- Keeps dust, splashes and oily mist out of a cable room in a robot's elbow.
- The seat is a machined, flat recess, Ø93, around a cast opening of Ø66 on the same centre.
- The lid is a steel disc, Ø92 and 2.28 thick.
- Four M4 screws on Ø80, at 45° to the lid's main axes, hold it. Their threads run through into the cable room, and a sealing thread locker closes them.
- The joint should settle with 0.8 mm between lid and seat.
- The lid comes off whenever the wrist's cables are unplugged, and the seal goes back with it.
- No pressure difference; IP54.
- 500 wanted each year.

Both faces are flat and there is no pressure, so a flat ring is enough and the casting needs no groove. The ring is nitrile-bonded cork, which stands the oily mist: 1 mm sheet squeezed to 0.8 mm, a fifth of its thickness.

In solid NBR the ring would miss that. Rubber keeps its volume, and between dry faces a band 12 mm wide and 1 mm thick is some 100 MPa stiff, so 0.2 mm on 2950 mm² takes about 60 kN. Four M4 screws give less than 30 kN, and the lid bows between them. The cork gives by about a fifth at 3 MPa, which is 2.2 kN a screw, or some 1.5 N m, and springs back enough to be refitted with the lid. The lid still bows a little, so 0.8 mm is the mean: I reckon on some 0.65 mm at the screws and 0.9 mm midway between them. There the cork keeps about 1 MPa, enough against dust and splashes.

The outside matches the lid at Ø92. The hole is Ø68, 1 mm back from the cast edge all round, so the ring doesn't hang into the opening when the core has shifted a little. Cork hardly spreads; solid rubber at 0.8 mm would come nearly 2 mm past the edge. That leaves a 12 mm band with the screw circle in its middle, and 3.75 mm of sheet on each side of every 4.5 mm hole.

A steel-rule die cuts outline and holes in one stroke. It is cheap enough for 500 a year, where a moulded seal would need a heated tool.

The model, in CadQuery:

```python
"""Lid gasket."""

import cadquery as cq

CLEARANCE = 4.5  # M4
LID, LID_OPENING = 92, 66
LID_SCREWS = 80  # pitch circle

GASKET_SHEET = 1  # nitrile-bonded cork, squeezed to 0.8

result = (
    cq.Workplane("XY")
    .circle(LID / 2)
    .circle((LID_OPENING + 2) / 2)
    .polarArray(LID_SCREWS / 2, 45, 360, 4)
    .circle(CLEARANCE / 2)
    .extrude(GASKET_SHEET)
)
```
